In the body frame of a disinfection robot, this upright ties three horizontal plates together and takes the push handle. From the top of the lowest plate (4 mm thick) it is 643 mm to the underside of the highest (5 mm), both with windows of 10.4 by 20.4 mm for it, while a middle deck with a 20.4 mm square hole must rest with its underside at 485; the handle's fork, 20.3 mm wide, is pulled toward the outer face by two M6 screws at 553 and 577. A leaning porter puts 65 N and a twist of 17 N m on it there. Peroxide can reach it, and 600 are needed a year.

The fork and the deck's hole both call for a 20 mm square, so I take stainless tube, 20 by 20 by 2 mm, sawn and milled at the ends. Stainless 304 stands the peroxide and welds to plates of the same steel.

Each end is milled to a shoulder with a tenon 10 mm wide and 3 long. The shoulders set the 643 mm between the plates, and the tenons place the tube and stop it turning before it is welded. They stay below the plates' far faces.

A 4 mm cross hole at 483 takes a pin whose top lies at 485, which carries the middle deck at its height during welding.

A 2 mm wall gives M6 only two turns, so the outer face has two 9 mm holes for rivet nuts. Even if the section at these holes took the whole 17 N m, 17,000 / 710 = 24 MPa is small.

The model, in CadQuery:

```python
"""Handle upright."""

import cadquery as cq

HANDLE_Z = 960
PLATE_T = 4
TOP_PLATE_T = 5
BAY_DECK_Z, UPPER_DECK_Z, TOP_PLATE_Z = 395, 884, 1043  # top faces
TUBE, TUBE_WALL, TUBE_R = 20, 2, 3
TENON = (10, 3)
DECK_PIN = (4, 28)
HANDLE_SCREWS, RIVET_NUT = 24, (9, 13, 1.5, 14)  # hole, head, head's height, body's length

UPRIGHT_L = TOP_PLATE_Z - TOP_PLATE_T - BAY_DECK_Z
DECK_PIN_Z = UPPER_DECK_Z - PLATE_T - DECK_PIN[0] / 2 - BAY_DECK_Z
RIVET_NUT_SEATS = [(0, HANDLE_Z - BAY_DECK_Z + s * HANDLE_SCREWS / 2) for s in (1, -1)]


def square_bar(width, radius):
    """A bar with rounded corners, as long as the upright with its tenons."""
    return (
        cq.Workplane("XY", origin=(0, 0, -TENON[1]))
        .rect(width, width)
        .extrude(UPRIGHT_L + 2 * TENON[1])
        .edges("|Z")
        .fillet(radius)
    )


def make_upright():
    tube = square_bar(TUBE, TUBE_R).cut(square_bar(TUBE - 2 * TUBE_WALL, TUBE_R - TUBE_WALL))
    shoulders = (
        cq.Workplane("XZ", origin=(0, 0, UPRIGHT_L / 2))
        .rarray(TUBE + TENON[0], UPRIGHT_L + TUBE, 2, 2)
        .rect(TUBE, TUBE)
        .extrude(TUBE, both=True)
    )
    deck_pin_hole = (
        cq.Workplane("YZ", origin=(TUBE / 2, 0, DECK_PIN_Z))
        .circle(DECK_PIN[0] / 2)
        .extrude(-TUBE)
    )
    return tube.cut(shoulders).cut(deck_pin_hole)


rivet_nut_holes = (
    cq.Workplane("YZ", origin=(TUBE / 2, 0, 0))
    .pushPoints(RIVET_NUT_SEATS)
    .circle(RIVET_NUT[0] / 2)
    .extrude(-TUBE_WALL)
)

result = make_upright().cut(rivet_nut_holes)
```
